- Load-bearing body of one fork of a 2,000 kg pallet truck. It takes half the load and covers the lift linkage. Distances are from the heel plate's rear face, heights from the floor with forks down.
- Pallet opening: 100 mm high, from 181 mm inside to 101.5 mm outside the fork's centreline.
- Rounded tip piece, 173 mm wide: joins at 1,093.5 mm.
- Swing-arm pivot: 25 mm pin across the fork at 862 mm, 57 mm high. It pushes towards the heel with 40 kN. A vertical 5 mm lock pin on the centreline is driven out from above.
- Linkage: 142 mm wide over its bushes.
- Rollers: 80 mm diameter, 70 mm wide, at 969 and 1,075 mm, tops 80 mm high.
- Adjusting screw at 728 mm: two open spanners reach it from above.
- 400 a year.

A channel open at the bottom covers the linkage and lets it swing down to the floor. I laser-cut it from 6 mm S355 and fold two edges with an inner radius of 8 mm. At 173 mm it matches the tip and leaves 161 mm inside for the linkage.

The top is at 85 mm, 15 mm under the pallet's boards, and the sides reach down to 15 mm. The rollers stand 1 mm higher than the top's underside, so a 104 mm wide window is open from there to the tip.

A hatch of 104 × 140 mm with 15 mm corners gives room for the spanners. About 1,130 mm² of section remains beside it, so the 40 kN push adds 35 MPa to the bending. The 25 mm pivot holes go through both sides, and an 8 mm hole above them admits the drift. The pivot holes end 1.5 mm below the bends, where folding would pull a laser-cut hole out of round, so I bore them in line after folding.

The part in CadQuery (millimetres):

```python
"""Fork. y = 0 is the outside of the truck body's rear wall, 48 mm in front of the heel plate's rear face; z = 0 is the floor."""

import cadquery as cq

DOOR_T = 3
FORK_W = 173
FORK_L = 1200
FORK_TOP, FORK_BOTTOM, FORK_T, FORK_BEND_R = 85, 15, 6, 8
HEEL_T = 20
HEEL_FRONT = DOOR_T + 25  # least gap to the rear wall and its door: room for a finger to ISO 13854
HEEL_Y = HEEL_FRONT + HEEL_T
TIP_Y = HEEL_Y + FORK_L
NOSE_Y = TIP_Y - FORK_W / 2
NOSE_LEG = 20
CHANNEL_END = NOSE_Y - NOSE_LEG
HATCH_Y, HATCH_W, HATCH_L, HATCH_R = 765, 104, 140, 15
WINDOW_Y, WINDOW_W, WINDOW_R = 985, 104, 20
ARM_PIN = (910, 57)
PIN_BORE = 25
DRIFT_D = 8


def bar(width, top, radius):
    """A bar as long as the channel, with its two upper long edges rounded."""
    return (
        cq.Workplane("XY", origin=(0, HEEL_Y, FORK_BOTTOM))
        .box(width, CHANNEL_END - HEEL_Y, top - FORK_BOTTOM, centered=(True, False, False))
        .edges("|Y and >Z")
        .fillet(radius)
    )


def opening(width, length, r, y):
    """A round-cornered cutter through the fork's top, centred on y."""
    return (
        cq.Workplane("XY", origin=(0, y, FORK_TOP - FORK_T))
        .box(width, length, FORK_T, centered=(True, True, False))
        .edges("|Z")
        .fillet(r)
    )


pin_bore = cq.Workplane("YZ").center(*ARM_PIN).circle(PIN_BORE / 2).extrude(FORK_W / 2, both=True)
drift_hole = (
    cq.Workplane("XY", origin=(0, ARM_PIN[0], FORK_TOP - FORK_T))
    .circle(DRIFT_D / 2)
    .extrude(FORK_T)
)

fork = (
    bar(FORK_W, FORK_TOP, FORK_BEND_R + FORK_T)
    .cut(bar(FORK_W - 2 * FORK_T, FORK_TOP - FORK_T, FORK_BEND_R))
    .cut(opening(HATCH_W, HATCH_L, HATCH_R, HATCH_Y))
    .cut(opening(WINDOW_W, 2 * (CHANNEL_END - WINDOW_Y), WINDOW_R, CHANNEL_END))
    .cut(pin_bore)
    .cut(drift_hole)
)

result = fork
```
